Eleven supply screws stand in a row on top of a transformer, live at up to 550 V. They must be shielded from above yet stay visible, and a fitter must be able to take the shield off and put it back by hand.

Heights are from the steel plate under the row, depths from the row's centre line. Plastic barriers stand between the screws and at both ends, with their tops at 16.5 mm. Each is 17.6 mm deep at the top, slopes out to 19.4 mm at 15.3 mm high and narrows to 18 mm at 12.7 mm high, which gives you an edge to catch on. Wires enter from the sides lower down, onto terminals whose faces are at 7.2 mm. Steel stops stand 126.2 mm apart at the row's ends. A screwdriver for the mounting screws passes in front, so stay within 11 mm of the centre line.

Only finger force acts on it. Cabinet air is at 40 °C. Quantity: 2,000 a year, with little money for tools.

Every barrier has the same outline, so one constant section can grip them all. That makes the cover an extruded profile sawn to length, with a simple die in place of a long mould.

It is clear polycarbonate, because the screws must be seen and the lips must spring without cracking. V0 grade suits a part over live screws.

The section is a shallow channel with a 1 mm wall. Its top rests on the barriers at 16.5 mm. Both sides turn in by 15° and reach about 0.6 mm under the barriers' widest point, following the slope there. Rounded tips and the barriers' sloping tops let the lips ride over the barriers when the cover is pressed on. The sides stop at 12.1 mm, which leaves 4.9 mm above the terminals for the wires.

It is 125.4 mm long, which leaves 0.4 mm to the stop at each end. It reaches 10.8 mm from the centre line, so the screwdriver has only 0.2 mm to spare on paper, which is to be tested. A 1.5 mm wall would block it.

The model, in OpenSCAD:

```openscad
// Primary cover.

$fn = 96;

IN_POLES = 11;
PITCH = 11;
RIB_T = 2;
END_RIB_T = 3.5;
RIB_H = 16.5;
BEAD_Y = 9.7;
COVER_T = 1;
COVER_R = 1;
COVER_PLAY = 0.1;
LIP_ANGLE = 105;
LIP_L = 2.6;
COVER_FLAT = BEAD_Y + COVER_PLAY - COVER_R;
COVER_SHORT = 0.3;

function block_length(poles) = poles * PITCH - RIB_T + 2 * END_RIB_T;

function polar(r, a) = r * [cos(a), sin(a)];

function arc(centre, r, from, to) =
    let (n = ceil(abs(to - from) / 360 * $fn))
    [for (i = [0:n]) centre + polar(r, from + (to - from) * i / n)];

// A channel whose lips reach 0.6 in under the beads; its faces are measured from the barriers' tops.
module cover_section(inside, outside) {
    bend = [COVER_FLAT, RIB_H - COVER_R];
    end = 90 - LIP_ANGLE;
    tip = bend + polar(COVER_R + (inside + outside) / 2, end) + polar(LIP_L, end - 90);
    half = concat(
        arc(bend, COVER_R + inside, 90, end),
        arc(tip, (outside - inside) / 2, end - 180, end),
        arc(bend, COVER_R + outside, end, 90)
    );
    polygon(concat(
        half,
        [for (i = [len(half) - 1:-1:0]) [-half[i][0], half[i][1]]]
    ));
}

module cover() {
    rotate([90, 0, 90])
        linear_extrude(height = block_length(IN_POLES) - 2 * COVER_SHORT, center = true)
            cover_section(0, COVER_T);
}

cover();
```
